- Holds the undriven side of a drone's camera ball, so that the ball turns on two supports.
- Datum: the ball's centre. The tilt axis is X, Y runs aft; mm.
- Seat on the gimbal's neck: a flat pad at X 23, Z ±10. It has 1.7 mm pilot holes at Y 41, Z ±6.5, and a keyway 8 wide and 1 deep, closed at Y 47.5.
- At the other end, a stub axle on the tilt axis: shoulder at X 38, spigot 7 in diameter and 2.7 long, threaded M3 inside.
- The ball between them is 81 across, with a flat at X 37, and tilts through 120°.
- The arm takes half of the ball's 3 N. It must not let the axis wander, and should block little of the view.
- Outdoors, in rain; 200 a year.

The arm has to reach round the ball from the neck to the tilt axis. Its inside is a sphere of 41.3 mm radius, which leaves 0.8 mm round the ball.

The load is tiny: 1.5 N on a 47 mm lever gives well under 1 MPa. Stiffness decides, so the arm thickens from about 5 mm near the axis to over 8 mm near the neck. It is 20 mm high at the neck, where the bending is greatest, and narrows to 12 mm toward the axis, to stay out of the way. PA12, sintered lying down, puts the layers along the arm.

At the neck, two 2.2 mm thread-forming screws clamp 3 mm of nylon. A key 7.7 mm wide and 0.9 mm high drops into the keyway and against its closed end, so the screws don't have to locate the axis.

At the ball, a conical boss takes the spigot in a 7.1 mm hole, 3 mm deep. A countersunk M3 screw from outside draws the axle's shoulder against it.

The model, in FreeCAD:

```python
"""Idler arm."""

import FreeCAD as App
import Part
from FreeCAD import Vector

LEFT = Vector(1, 0, 0)
SIDES = (-1, 1)
M3_CLEAR = 3.4
TAPPER_CLEAR = 2.5
TAPPER_HEAD = 4.6
NOSE_Y = -68
ROLL_Z = 18.5
BALL_Y = -149
BALL_R = 40.5
BALL_GAP = 0.8
GIMBAL_MOTOR_L = 15
NECK_R = 23
BULKHEAD_Y = NOSE_Y - BALL_Y - ROLL_Z - GIMBAL_MOTOR_L
PAD_HALF, PAD_T, PAD_SCREWS = 10, 3, [(41, side * 6.5) for side in SIDES]
FLAT_X = 37
IDLER_BOSS_X = 47
AXLE_SPIGOT_D = 7


def block(xs, ys, zs):
    corner = Vector(min(xs), min(ys), min(zs))
    return Part.makeBox(abs(xs[1] - xs[0]), abs(ys[1] - ys[0]), abs(zs[1] - zs[0]), corner)


def rod(d, start, end):
    way = Vector(*end) - Vector(*start)
    return Part.makeCylinder(d / 2, way.Length, Vector(*start), way)


def globe(r):
    return Part.makeSphere(r).rotated(Vector(0, 0, 0), Vector(0, 0, 1), 180)


def pad_holes(arm, side):
    arm = arm.fuse(block((side * (NECK_R - 0.9), side * NECK_R), (BULKHEAD_Y - 2.3, BULKHEAD_Y), (-3.85, 3.85)))
    arm = arm.removeSplitter()
    for y, z in PAD_SCREWS:
        arm = arm.cut(rod(TAPPER_CLEAR, (side * NECK_R, y, z), (side * (NECK_R + PAD_T), y, z)))
        arm = arm.cut(rod(TAPPER_HEAD, (side * (NECK_R + PAD_T), y, z), (side * 45, y, z)))
    return arm


plan = [(IDLER_BOSS_X - 1, 0), (NECK_R, 0), (NECK_R, BULKHEAD_Y), (NECK_R + 4.5, BULKHEAD_Y)]
plan = [Vector(x, y, -PAD_HALF) for x, y in plan]
arc = Part.Arc(plan[-1], Vector(40, 26, -PAD_HALF), plan[0]).toShape()
wire = Part.Wire(Part.makePolygon(plan).Edges + [arc])
arm = Part.Face(wire).extrude(Vector(0, 0, 2 * PAD_HALF))

profile = [(-1, -6), (24, -6), (36, -PAD_HALF), (50, -PAD_HALF), (50, PAD_HALF), (36, PAD_HALF), (24, 6), (-1, 6)]
profile = [Vector(0, y, z) for y, z in profile]
arm = arm.common(Part.Face(Part.makePolygon(profile + profile[:1])).extrude(Vector(50, 0, 0)))
arm = arm.cut(globe(BALL_R + BALL_GAP))

boss = Part.makeCone(9.5, 6.5, IDLER_BOSS_X - FLAT_X - 1, Vector(FLAT_X + 1, 0, 0), LEFT)
arm = arm.fuse(boss).removeSplitter()
arm = arm.cut(rod(AXLE_SPIGOT_D + 0.1, (FLAT_X + 1, 0, 0), (FLAT_X + 4, 0, 0)))
arm = arm.cut(rod(M3_CLEAR, (IDLER_BOSS_X, 0, 0), (IDLER_BOSS_X - 8, 0, 0)))
arm = arm.cut(Part.makeCone(3.4, M3_CLEAR / 2, 3.4 - M3_CLEAR / 2, Vector(IDLER_BOSS_X, 0, 0), -LEFT))
arm = pad_holes(arm, 1)

result = arm.removeSplitter()
Part.show(result)
```
